Where the rod of a small hydraulic damper leaves its cylinder, a U-shaped rod seal sits in a guide. The seal is put in from the oil side, and something has to keep it there.
- Datum: the guide's inner end. From it a recess of 16 mm diameter runs 3 mm deep to a ledge. The seal's 14 mm seat lies beyond, and its groove is to be 5 mm long, from 3 to 8 mm deep.
- The rod is 8 mm in diameter, hard chromed, and slides 35.5 mm. It must not be scored.
- Oil at up to 200 bar has to reach the seal's lips.
- Seal friction drags toward the oil side at each inward stroke.
- At the end of each outward stroke a rubber cushion, 13 to 16 mm across at its ridge, presses on this end.
- Number needed: 3,000 a year.

A plain ring does this job. The only steady pull on it is the seal's friction, so a press fit holds it without thread or clip: 16.06 mm in the 16 mm recess, with a 0.3 mm chamfer on the leading edge.

It is 3 mm thick, which fills the recess to the ledge, gives the seal its 5 mm groove and leaves a flush end for the rubber cushion. The cushion's push only drives it further home.

The bore is 8.4 mm. That leaves about 0.2 mm round the rod, enough for the oil to reach the lips while still backing most of the seal's end. If the rod ever leans against it, brass gives way before the chrome does. C360 also turns fast, so the ring is turned, drilled and parted off from bar.

The model, in FreeCAD:

```python
"""Seal keeper."""

import FreeCAD as App
import Part
from FreeCAD import Vector

PRESS = 0.03
LEAD_IN = 0.3
KEEPER_D = 16
KEEPER_HEIGHT = 3
SEAL_KEEPER = [
    (8.4, 0),
    (KEEPER_D + 2 * PRESS, 0),
    (KEEPER_D + 2 * PRESS, KEEPER_HEIGHT - LEAD_IN),
    (KEEPER_D + 2 * PRESS - 2 * LEAD_IN, KEEPER_HEIGHT),
    (8.4, KEEPER_HEIGHT),
]


def half_section(outline):
    """The half section of a turned piece, on the XZ plane."""
    spots = [Vector(d / 2, 0, z) for d, z in outline]
    return Part.Face(Part.makePolygon(spots + spots[:1]))


keeper = half_section(SEAL_KEEPER).revolve(Vector(0, 0, 0), Vector(0, 0, 1), 360)

result = keeper
Part.show(result)
```
